Three hundred front body blocks a year, of at most 5 kg each, hold the motor and nose of a water-cooled router spindle on a slide 75 mm below the shaft axis, in a 170 mm square bay, while cutters push 1000 N sideways 117 mm ahead of the block. From its front face, the nose's 113 mm spigot enters, with 14 M6 screws on a 149 mm circle; a 134 mm cooling sleeve stops at 24 mm, with O-rings at 37, 47, 159 and 169, water in at 150 and out at 70, at up to 4 bar; and a bearing shield is shrunk into the same bore from 174 to 190, where the rear body joins and brings the water, 57 mm either side of the axis and 59.5 above. Four M6 screws hold the rear body, 43.5 mm either side at 67 above the axis and 66 either side at 65 below. Four M3 screws from the front hold the sleeve, on a 126.8 mm circle. Sealing air for the nose passes through the block from the rear body, 51.5 mm above the axis and 51.5 to the water outlet's side. The slide has M8 screws 60 mm either side at 35, 95 and 155, and 8 mm dowels in one row at 65 and 125.

The block must be light, hold water and keep nose, sleeve and shield on one axis. It is milled from 6061-T6 and anodised. About 1.6 L of metal remains, so iron would add 1.6 × 4.5 = 7 kg and break the mass limit.

A 150 mm square leaves 8 mm of wall beside the 134 mm bore and puts the water in the thicker corners. Straight 6 mm drillings from the rear face meet 7 mm cross drillings, whose outer ends are plugged.

The ports open into ramped grooves 136 mm across, so the sleeve's O-rings slide past without being cut. Between the two rings at each end, a 2 mm hole leads outdoors and shows a leak before water reaches the motor.

The M8 threads are 16 mm deep, twice their diameter, because aluminium threads strip sooner than steel ones. One front corner has a notch 36.5 mm square and 21 mm long. It leaves 2.1 mm to the spigot bore, and 0.7 mm at the bore's chamfered mouth.

The part in CadQuery (millimetres):

```python
"""Housing."""

from math import cos, radians, sin
import cadquery as cq

BODY = 150
HALF = BODY / 2
JOINT_AT = 190  # the body parts at a flush seam, so that it can be bored and filled
NOTCH, NOTCH_L, NOTCH_R = 36.5, 21, 10
INLET_AT, DRAIN_AT = 150, 12
FLANGE_R = 74.5
SPIGOT_D = 113
SPIGOT_SEAL = 1.4
JACKET_D, JACKET_AT, JACKET_R = 134, 24, 63.4
OUTLET_AT = 70
WEEPS = (42, 164)
G18, G14 = (9.73, 0.907), (13.16, 1.337)
WATER_X = 57
WATER_Y = 59.5
PLUG_SEAT = 4.5
PURGE_XY = 51.5
COARSE = {2: 0.4, 3: 0.5, 4: 0.7, 5: 0.8, 6: 1, 8: 1.25}
AFT, FORE, UP, DOWN, LEFT, RIGHT = (0, 0, 1), (0, 0, -1), (0, 1, 0), (0, -1, 0), (-1, 0, 0), (1, 0, 0)


def holes(along, places, d, depth, counterbore=None, tap=None):
    """Equal holes as (direction, places, steps), each step a (diameter, depth) from the mouth."""
    return along, places, [step for step in ((d, depth), tap, counterbore) if step]


def tapped(along, places, size, length, depth=None, counterbore=None):
    d, pitch = size if isinstance(size, tuple) else (size, COARSE[size])
    return holes(along, places, round(d - pitch + 0.01, 1), depth or length + 3 * pitch, counterbore, (d, length))


def polar(r, angle, z=0):
    return r * cos(radians(angle)), r * sin(radians(angle)), z


def circle(r, count, z, start=0):
    return [polar(r, start + 360 * k / count, z) for k in range(count)]


def both_sides(x, heights, stations):
    return [(side * x, y, z) for side in (-1, 1) for y in heights for z in stations]


def relief(d, z, width):
    """A ramped groove in a bore, so that O-rings pass a port without touching its edge."""
    return [(d, z - width / 2 - 2), (d + 2, z - width / 2), (d + 2, z + width / 2), (d, z + width / 2 + 2)]


def bored(body, wall):
    """Cuts a bore whose wall is a row of corners, each (diameter, z), front to rear."""
    section = [(0, wall[0][1])] + [(d / 2, z) for d, z in wall] + [(0, wall[-1][1])]
    return body.cut(cq.Workplane("XZ").polyline(section).close().revolve(360, (0, 0, 0), (0, 1, 0)))


def drill(body, features):
    for along, places, steps in features:
        for place in places:
            for d, depth in steps:
                plane = cq.Plane(origin=place, normal=along)
                body = body.cut(cq.Workplane(plane).circle(d / 2).extrude(depth))
    return body


FLANGE_TURNS = [corner + off for corner in (45, 135, 225, 315) for off in (-22.5, -11.25, 11.25, 22.5)]
BLANK_TURNS = [a for a in FLANGE_TURNS if abs(a - 135) < 20]  # before the notch: tapped in the flange
BOLT_TURNS = [a for a in FLANGE_TURNS if a not in BLANK_TURNS]
UPPER_TIES = (43.5, [67])
LOWER_TIES = (66, [-65])
BREATHERS = [(HALF, 1.5 - SPIGOT_D / 2, DRAIN_AT)]  # motor
RELIEFS = [relief(JACKET_D, z, width) for z, width in ((WEEPS[0], 2.5), (OUTLET_AT, 8), (INLET_AT, 8), (WEEPS[1], 2.5))]
HOUSING_BORE = [(SPIGOT_D + 2 * SPIGOT_SEAL, 0), (SPIGOT_D, SPIGOT_SEAL), (SPIGOT_D, JACKET_AT), (JACKET_D, JACKET_AT),
                *sum(RELIEFS, []), (JACKET_D, JOINT_AT - 2), (JACKET_D + 1.4, JOINT_AT)]
HOUSING_HOLES = [
    holes(FORE, [(-WATER_X, WATER_Y, JOINT_AT)], 6, JOINT_AT - INLET_AT + 4, (10, 1.2)),  # water in
    holes(FORE, [(WATER_X, WATER_Y, JOINT_AT)], 6, JOINT_AT - OUTLET_AT + 4, (10, 1.2)),  # water out
    holes(FORE, [(PURGE_XY, PURGE_XY, JOINT_AT)], 3, JOINT_AT, (7, 1.2)),  # sealing air
    tapped(RIGHT, [(-HALF, WATER_Y, INLET_AT)], G14, 14.6, 17, (23, PLUG_SEAT)),
    holes(RIGHT, [(-HALF, WATER_Y, INLET_AT)], 7, 55),
    tapped(LEFT, [(HALF, WATER_Y, OUTLET_AT)], G18, 13, 14.5, (14.5, PLUG_SEAT)),
    holes(LEFT, [(HALF, WATER_Y, OUTLET_AT)], 7, 55),
    tapped(AFT, [polar(FLANGE_R, a) for a in BOLT_TURNS], 6, 14),
    tapped(DOWN, both_sides(70, [HALF], (58, 169)), 6, 9),
    tapped(DOWN, [(0, HALF, DRAIN_AT)], 6, 9, 20),  # plugged ways into the winding space, opened to drain condensate
    tapped(RIGHT, [(-HALF, 0, DRAIN_AT)], 6, 9, 20),
    holes(AFT, circle(JACKET_R, 4, 0, 10), 3.4, JACKET_AT + 1, (6.5, JACKET_AT - 18)),
    tapped(FORE, both_sides(*UPPER_TIES, [JOINT_AT]) + both_sides(*LOWER_TIES, [JOINT_AT]), 6, 14),
    holes(LEFT, [(HALF, 0, z) for z in WEEPS], 2, HALF - JACKET_D / 2),  # a leaking jacket seal shows here
    tapped(LEFT, BREATHERS, G18, 8, 10),  # the motor space breathes and drains at its lowest point
    holes(LEFT, BREATHERS, 4, HALF),
    tapped(UP, both_sides(60, [-HALF], (35, 95, 155)), 8, 16),  # foot, 120 x 60
    holes(UP, [(60, -HALF, z) for z in (65, 125)], 8, 12),  # dowels ISO 8734, 8 H7
]

notch = (
    cq.Workplane("XY")
    .box(2 * NOTCH, 2 * NOTCH, NOTCH_L, centered=(True, True, False))
    .edges("|Z")
    .fillet(NOTCH_R)
    .translate((-HALF, HALF, 0))
)
housing = cq.Workplane("XY").box(BODY, BODY, JOINT_AT, centered=(True, True, False)).cut(notch)
housing = bored(housing, HOUSING_BORE)
housing = drill(housing, HOUSING_HOLES)

result = housing
```
